- Covers the electronics of a 31 g indoor quadcopter and holds its camera. Datum: floor, centre; nose to -y, z up.
- Sits on three posts, tops at z = 16.4, at (±18.4, 0) and (0, 18.4), with 1.4 mm screws. A soft mount round each post stands 0.45 mm proud and must be pressed level.
- Camera shield: 14.8 mm wide, 14.1 mm high, lens centre at (0, -16.5, 26.1), looking up 25 degrees. Its two lugs end at x = ±7.4 and take 1.4 mm screws on the cross axis y = -10.3, z = 24.7.
- Antenna with a 2.4 mm ferrule leaves the roof at (-4.1, 2.7); a 0.8 mm aerial wire at (0.7, 14.4).
- A 10 mm square receiver is taped inside the rear wall.
- Rotors sweep 31 mm circles at (±23, ±23); keep out of them in plan.
- The camera unit gives off about 1.2 W. Hits walls at 5 m/s.
- 20,000 a year.

ABS, injection moulded with a 0.95 mm wall, gives a stiff shell with its bosses in one piece. The body is 26.6 mm wide at the rim. Wings reach out between the rotors to ears over the side posts, with edges curved to follow the rotor circles; a third ear reaches the rear post.

Under each ear a 4 mm boss comes down to z = 16.4. It presses the soft mount level and then stops on the post, so tightening can't crush it.

Inside each cheek a boss faces the shield's lug, and a ledge meets the lug's top. One screw a side then fixes both place and tilt.

Five gills a side let the heat out. They and the two roof holes open upward, so the mould forms them without slides; only the cheek holes need side pins. The roof slot is 5.8 x 3.2 mm, to pass the ferrule at a slant. A raised spine and two tail fins finish the top.

The part in CadQuery (millimetres):

```python
"""Canopy."""

import math
import cadquery as cq

BOARD_PATTERN = 26            # whoop standard: four posts on a 26 mm square, turned by 45 degrees
POST_R = BOARD_PATTERN / math.sqrt(2)
POSTS = [(0, -POST_R), (POST_R, 0), (0, POST_R), (-POST_R, 0)]      # front, left, rear, right
PIN_TOP = 16.4
CANOPY_LOW, CANOPY_WALL, EAR_TOP, EAR_R, EAR_BOSS_D, EAR_HOLE = 17.3, 0.95, 18.6, 4, 4, 1.6
CANOPY_ROWS = [(-13.9, 8.1, 31.8, 3.6, 7), (-11, 9.9, 32.6, 2.9, 5), (-8, 11.6, 33.5, 2.5, 3), (-5, 12.7, 34.3, 2.4, 1),
               (-1.5, 13.2, 34.9, 2.4, 0), (2, 13.3, 34.9, 2.5, 0), (5.5, 13.1, 34.4, 2.6, 0), (9, 12.4, 33.3, 2.7, 0),
               (12, 10.9, 31.9, 2.8, -1), (14.4, 8.6, 30.2, 2.8, -2), (16, 6, 28.6, 2.8, -3)]
SPINE_ROWS, SPINE_DEEP = [(5.4, 0.8), (5.4, 0.85), (5.5, 0.9), (5.6, 0.9), (5.6, 0.9), (5.6, 0.85), (5.5, 0.7), (5.2, 0.4), (4.6, -0.4)], 2.1
WING_EDGE = [(9.3, 11.2), (13.8, 7.5), (18.9, 5.1)]             # follows the rotor circle, about 18 mm from its axis
WING_BLEND, WING_ROUND, SPINE_BLEND = 2.6, 0.4, 0.7
FIN_X, FIN_HALF, FIN_ROWS = 3.5, 1.3, [(7, 33.3, 0), (11, 33.5, 0), (15, 33, -1), (19, 32.2, -5), (19.7, 31.5, -5)]      # y, top, lean
TAIL_W, TAIL_END = 10.4, 21.6                                   # rear ear
VENT_Y, VENT_PITCH, VENT_W, VENT_LOW = -4.4, 3.1, 1.35, 18.4
VENT_ENDS = [(10, 14.3), (9.7, 14.6), (9.4, 14.6), (9.2, 14.5), (9.1, 16)]      # inner and outer end of each gill
CHEEK_X, CHEEK_SEAT, CHEEK_BOSS_D, CHEEK_RECESS, CHEEK_FLARE, LEDGE_X = 7.45, 8.35, 4.6, 2.7, 1, 6.9
AERIAL_HOLE, WIRE_HOLE, WIRE_HOLE_AT = (5.8, 3.2), (3.6, 1.8), (0.7, 14.4)  # the first lets the antenna's ferrule through
CAMERA_TILT, LENS_AT = 25, (0, -16.5, 26.1)
CAMERA = cq.Location(LENS_AT, (1, 0, 0), 90 - CAMERA_TILT)
SENSOR_Z = -8.4
MODULE_PCB = 0.8
VTX_Z = -11.4
VTX_H = 12.6
VTX_UP = 2.8
NOSE_ROWS = [(-0.7, 6.6, -6.3, 5.9, 2.9), (-1.1, 7, -6.7, 6.4, 3.1), (-1.8, 7.25, -6.9, 6.8, 3.3), (-3, 7.35, -7, 7, 3.4)]
NOSE_BACK = -6.2
NOSE_GAP = 0.2
PIVOT_UP = 1.3
LUG_W = 3.2
LUG_PLAY = 0.05
LUG_FRONT = -4.9
LUG_BACK = SENSOR_Z + LUG_PLAY


def from_camera(x, y, z):
    """The place of a point that is given in the camera's frame."""
    return cq.Vector(*(CAMERA * cq.Location((x, y, z))).toTuple()[0])


PIVOT = from_camera(0, PIVOT_UP, NOSE_BACK)
AERIAL_FOOT = from_camera(-4.1, VTX_UP + VTX_H / 2 - 0.6, VTX_Z - MODULE_PCB / 2)
AERIAL_WAY = cq.Vector(0, 0.68, 0.73).normalized()
AERIAL_ROOF = 7.2
AERIAL_EXIT = AERIAL_FOOT + AERIAL_WAY * AERIAL_ROOF


def arch(half, low, top, power, lean=0.03, below=0):
    """An arch on a straight base; power 2 is half an ellipse, 6 nearly square. Its sides lean in for draft.

    With below, the sides run on down past the base by that much.
    """
    turns = [k * math.pi / 400 for k in range(401)]
    rise = [math.sin(t) ** (2 / power) if 0 < k < 400 else 0 for k, t in enumerate(turns)]
    high = top - low
    fine = [cq.Vector((half - lean * high * r) * math.copysign(abs(math.cos(t)) ** (2 / power), math.cos(t)), low + high * r) for t, r in zip(turns, rise)]
    run = [0]
    for a, b in zip(fine, fine[1:]):
        run.append(run[-1] + (b - a).Length)
    steps = 16
    points = [fine[0]]
    for k in range(1, steps):
        s = run[-1] * k / steps
        i = max(j for j, r in enumerate(run) if r <= s)
        points.append(fine[i] + (fine[i + 1] - fine[i]) * ((s - run[i]) / (run[i + 1] - run[i])))
    points.append(fine[-1])
    ways = [cq.Vector(-lean, way).normalized() * (run[-1] / steps) for way in (1, -1)]
    curve = cq.Edge.makeSpline(points, tangents=ways, parameters=list(range(steps + 1)), scale=False)
    feet = [cq.Vector(side * (half + lean * below), low - below) for side in (-1, 1)] if below else []
    base = [fine[-1], *feet, fine[0]]
    return cq.Wire.assembleEdges([curve, *(cq.Edge.makeLine(a, b) for a, b in zip(base, base[1:]))])


def station(y, lean, x=0):
    """The plane of a cross-section of the canopy, standing on its rim."""
    return cq.Location((x, y, CANOPY_LOW), (1, 0, 0), 90 - lean)


def hull_sections(inset=0.0):
    return [arch(half - inset, 0, top - CANOPY_LOW, power).moved(station(y, lean)) for y, half, top, power, lean in CANOPY_ROWS]


def spine_sections(inset=0.0):
    return [arch(half - inset, top - SPINE_DEEP - inset - CANOPY_LOW, top + rise - inset - CANOPY_LOW, 3.4).moved(station(y, lean))
            for (y, _, top, _, lean), (half, rise) in zip(CANOPY_ROWS, SPINE_ROWS)]


def wing_plan(z):
    """Both wings from above: their edges follow the rotor circles, and lean in for draft."""
    (ax, ay), (bx, by), (cx, cy) = [(x - (z - CANOPY_LOW) * 0.04, y - (z - CANOPY_LOW) * 0.04) for x, y in WING_EDGE]
    plan = (
        cq.Workplane("XY", origin=(0, 0, z))
        .moveTo(cx, -cy)
        .lineTo(cx, cy)
        .threePointArc((bx, by), (ax, ay))
        .lineTo(-ax, ay)
        .threePointArc((-bx, by), (-cx, cy))
        .lineTo(-cx, -cy)
        .threePointArc((-bx, -by), (-ax, -ay))
        .lineTo(ax, -ay)
        .threePointArc((bx, -by), (cx, -cy))
        .close()
        .val()
    )
    return plan.fillet2D(0.8, [v for v in plan.Vertices() if abs(v.X) > POST_R - 1])


def canopy_skin():
    """The canopy's outside as one solid: body, raised spine, tail fins, wings that blend into the flanks, and ears."""
    wings = (
        cq.Workplane(obj=cq.Solid.makeLoft(hull_sections(0.06)))
        .union(cq.Workplane("XY", origin=(0, 0, CANOPY_LOW)).box(50, 24, EAR_TOP - CANOPY_LOW, centered=(True, True, False)))
        .edges()
        .filter(lambda e: e.geomType() != "LINE" and abs(e.Center().z - EAR_TOP) < 0.01)
        .fillet(WING_BLEND)
        .intersect(cq.Workplane(obj=cq.Solid.makeLoft([wing_plan(CANOPY_LOW - 0.5), wing_plan(EAR_TOP + WING_BLEND + 0.5)], True)))
        .edges()
        .filter(lambda e: EAR_TOP - 0.01 < min(e.startPoint().z, e.endPoint().z) < EAR_TOP + WING_BLEND)
        .filter(lambda e: e.startPoint().y * e.endPoint().y > 0 or abs(e.Center().x) > POST_R)
        .fillet(WING_ROUND)
    )

    tail = (
        cq.Workplane("XY", origin=(0, TAIL_END - 4.5, CANOPY_LOW))
        .rect(TAIL_W, 9)
        .extrude(EAR_TOP - CANOPY_LOW)
        .edges("|Z")
        .fillet(2)
    )
    ears = (
        cq.Workplane("XY", origin=(0, 0, CANOPY_LOW))
        .pushPoints([POSTS[1], POSTS[3]])
        .circle(EAR_R)
        .extrude(EAR_TOP - CANOPY_LOW)
        .union(tail)
        .faces(">Z")
        .edges()
        .fillet(WING_ROUND)
    )

    # The long edge where the spine rises from the hull
    skin = (
        cq.Workplane(obj=cq.Solid.makeLoft(hull_sections()))
        .union(cq.Workplane(obj=cq.Solid.makeLoft(spine_sections())))
        .edges()
        .filter(lambda e: min(e.startPoint().z, e.endPoint().z) > CANOPY_LOW + 5)
        .sort(lambda e: e.Length())[-1]
        .fillet(SPINE_BLEND)
    )
    for side in (1, -1):
        fin = cq.Solid.makeLoft([fin_section(top - CANOPY_LOW).moved(station(y, lean, side * FIN_X)) for y, top, lean in FIN_ROWS])
        skin = skin.union(cq.Workplane(obj=fin))
    bosses = (
        cq.Workplane("XY", origin=(0, 0, PIN_TOP))
        .pushPoints(POSTS[1:])
        .circle(EAR_BOSS_D / 2)
        .extrude(CANOPY_LOW - PIN_TOP)
    )
    return skin.union(wings).union(ears).union(bosses)


def fin_section(high):
    """A tail fin across: a drafted slab with a round top."""
    tip = FIN_HALF / 2
    return (
        cq.Workplane("XY")
        .moveTo(tip, high - tip)
        .lineTo(FIN_HALF, 0.5)
        .lineTo(-FIN_HALF, 0.5)
        .lineTo(-tip, high - tip)
        .threePointArc((0, high), (tip, high - tip))
        .close()
        .val()
    )


def boss_section(side, out):
    """A cheek boss across, at a distance out from its face: round below, with sides that run up into the roof."""
    grow = out * math.tan(math.radians(20))
    draft = math.radians(1)
    r, high = CHEEK_BOSS_D / 2 + grow, 9 + grow
    # The sides are as wide as the round only at their top, so they leave it a little above its middle
    flank = (CHEEK_BOSS_D / 2 - 9 * math.tan(draft)) * math.cos(draft) + grow
    turn = math.acos(flank / r) - draft
    x, y = r * math.cos(turn), r * math.sin(turn)
    wide = (flank + high * math.sin(draft)) / math.cos(draft)
    return (
        cq.Workplane("YZ", origin=(side * (CHEEK_X + out), PIVOT.y, PIVOT.z))
        .moveTo(x, y)
        .lineTo(wide, high)
        .lineTo(-wide, high)
        .lineTo(-x, y)
        .threePointArc((0, -r), (x, y))
        .close()
        .val()
    )


def canopy_room():
    """What the canopy encloses, with the opening for the nose, less the two cheek bosses."""
    rows, last = [], len(CANOPY_ROWS) - 1
    for k, (y, half, top, power, lean) in enumerate(CANOPY_ROWS):
        a, b = CANOPY_ROWS[max(k - 1, 0)], CANOPY_ROWS[min(k + 1, last)]
        sideways, upward = (CANOPY_WALL * math.hypot(1, (b[i] - a[i]) / (b[0] - a[0])) for i in (1, 2))
        rows.append(arch(half - sideways + 0.03, -1, top - upward - CANOPY_LOW, power).moved(station(y, lean)))

    # The nose's widest section, in the camera's frame
    _, half, low, top, power = NOSE_ROWS[-1]
    outline = arch(half + NOSE_GAP, low, top + NOSE_GAP, power, below=3)
    nose = cq.Solid.extrudeLinear(outline, [], cq.Vector(0, 0, -SENSOR_Z)).moved(CAMERA * cq.Location((0, 0, SENSOR_Z)))

    front = cq.Plane(station(CANOPY_ROWS[0][0], CANOPY_ROWS[0][4]))
    rear = cq.Plane(station(CANOPY_ROWS[-1][0] - CANOPY_WALL, CANOPY_ROWS[-1][4]))
    lugs = cq.Workplane(cq.Plane(CAMERA * cq.Location((0, PIVOT_UP, SENSOR_Z)))).box(
        2 * CHEEK_X, LUG_W + 4 * LUG_PLAY, LUG_FRONT + 0.25 - SENSOR_Z, centered=(True, True, False)
    )
    room = (
        cq.Workplane(obj=cq.Solid.makeLoft(rows))
        .union(cq.Workplane(obj=cq.Solid.makeLoft(spine_sections(CANOPY_WALL + 0.1)[1:-1])))
        .union(cq.Workplane(obj=nose))
        .cut(cq.Workplane(front).rect(100, 100).extrude(100))
        .cut(cq.Workplane(rear).rect(100, 100).extrude(-100))
        .union(lugs)
    )

    # The bosses taper, to lead the nose's lugs in; a ledge on each meets its lug's top and sets the camera's tilt
    seat = [from_camera(0, PIVOT_UP + LUG_W / 2 + LUG_PLAY, z) for z in (LUG_FRONT, LUG_BACK + 0.2)]
    for side in (1, -1):
        boss = cq.Solid.makeLoft([boss_section(side, 0), boss_section(side, 4)], True)
        ledge = (
            cq.Workplane("YZ", origin=(side * LEDGE_X, 0, 0))
            .moveTo(seat[0].y, seat[0].z)
            .lineTo(seat[1].y, seat[1].z)
            .lineTo(seat[1].y + 0.1, seat[1].z + 7)
            .lineTo(seat[0].y - 0.1, seat[0].z + 7)
            .close()
            .extrude(side * 4)
        )
        room = room.cut(cq.Workplane(obj=boss)).cut(ledge)
    return room


def window(at, low, high, long, wide, angle=0):
    """A slot that widens upward, for draft."""
    grow = 2 * high * math.tan(math.radians(0.6))
    return (
        cq.Workplane("XY", origin=(*at, low))
        .slot2D(long, wide, angle)
        .workplane(offset=high)
        .slot2D(long + grow, wide + grow, angle)
        .loft(ruled=True)
    )


def canopy_windows():
    """Five gills in each flank, and the holes for both antennas: all open upward."""
    windows = window((AERIAL_EXIT.x, AERIAL_EXIT.y), 28, 9, *AERIAL_HOLE, 90).union(window(WIRE_HOLE_AT, 28, 9, *WIRE_HOLE, 90))
    for k, (inner, outer) in enumerate(VENT_ENDS):
        for side in (1, -1):
            at = (side * (inner + outer) / 2, VENT_Y + k * VENT_PITCH)
            windows = windows.union(window(at, VENT_LOW, 15, outer - inner, VENT_W))
    return windows


def cheek_hole(side, reach=12):
    """Hole and recess for one of the screws that hold the nose; the recess opens toward the tail."""
    def section(x, long):
        return (
            cq.Workplane("YZ", origin=(side * x, PIVOT.y + (long - CHEEK_RECESS) / 2, PIVOT.z))
            .ellipse(long / 2, CHEEK_RECESS / 2 + (long > CHEEK_RECESS) * 0.1)
        )
    mouth = CHEEK_SEAT + 2
    flare = cq.Solid.makeLoft([section(CHEEK_SEAT, CHEEK_RECESS).val(), section(mouth, CHEEK_RECESS + CHEEK_FLARE).val()], True)
    screw = (
        cq.Workplane("YZ", origin=(side * CHEEK_X, PIVOT.y, PIVOT.z))
        .circle(EAR_HOLE / 2)
        .extrude(side * (CHEEK_SEAT - CHEEK_X))
    )
    return (
        cq.Workplane(obj=flare)
        .union(section(mouth, CHEEK_RECESS + CHEEK_FLARE).extrude(side * (reach - mouth)))
        .union(screw)
    )


def make_canopy():
    ear_holes = (
        cq.Workplane("XY", origin=(0, 0, PIN_TOP))
        .pushPoints(POSTS[1:])
        .circle(EAR_HOLE / 2)
        .extrude(EAR_TOP - PIN_TOP)
    )
    return (
        canopy_skin()
        .cut(canopy_room())
        .cut(canopy_windows())
        .cut(cheek_hole(1))
        .cut(cheek_hole(-1))
        .cut(ear_holes)
    )


result = make_canopy()
```
